Where two links of a robot's shoulder meet, a ring of screw heads and a narrow gap lie open. They need a soft cover that people can touch safely.
- Seat: Ø176, 14.4 wide, with 24 countersunk M5 heads just below its surface.
- On one side stands a Ø180 shoulder. On the other, 15 from it, is a Ø180 face that may turn against the seat at 120°/s.
- The cover must bridge the 0.6 gap beside the seat, stay on without glue, and not drag on the turning face.
- It goes on last, over parts of the arm wider than its seat, and comes off for service.
- Splashes, dust, cleaning agents; 1500 a year.

It has to stretch over the arm and then hold itself, which suits a closed ring of moulded silicone. A split band would need a clasp or glue.

The bore is moulded at Ø173.8 for a Ø176 seat. That 1.3% of stretch grips all round and keeps the band against the shoulder. The width is 14.7 in a 15 space, so it covers half of the 0.6 gap and still clears the turning face by 0.3. It thus narrows the gap but does not bridge it: a band that closed the last 0.3 would drag on the turning face. Splashes and dust can still enter there, so the joint behind needs its own seal. The section is 3.1 thick, Ø180 outside as moulded. Once stretched on, it stands about 1 mm proud of the metal, so a hand meets rubber first. Both outer edges are broken by 0.3, so they do not catch.

The part in CadQuery (millimetres):

```python
"""Shoulder band."""

import cadquery as cq

BAND_GAP = 0.3
BAND_STRETCH = 0.012
SHOULDER_SEAM = dict(r=90, band=15, seat=88)


def make_band(seam):
    bore, width = round(seam["seat"] * (1 - BAND_STRETCH), 1), seam["band"] - BAND_GAP  # as moulded; once stretched on, its skin stands up to 1 proud of r
    return (
        cq.Workplane("XY")
        .circle(seam["r"])
        .extrude(width)
        .edges("%CIRCLE")
        .chamfer(0.3)
        .faces(">Z")
        .workplane()
        .hole(2 * bore)
    )


result = make_band(SHOULDER_SEAM)
```
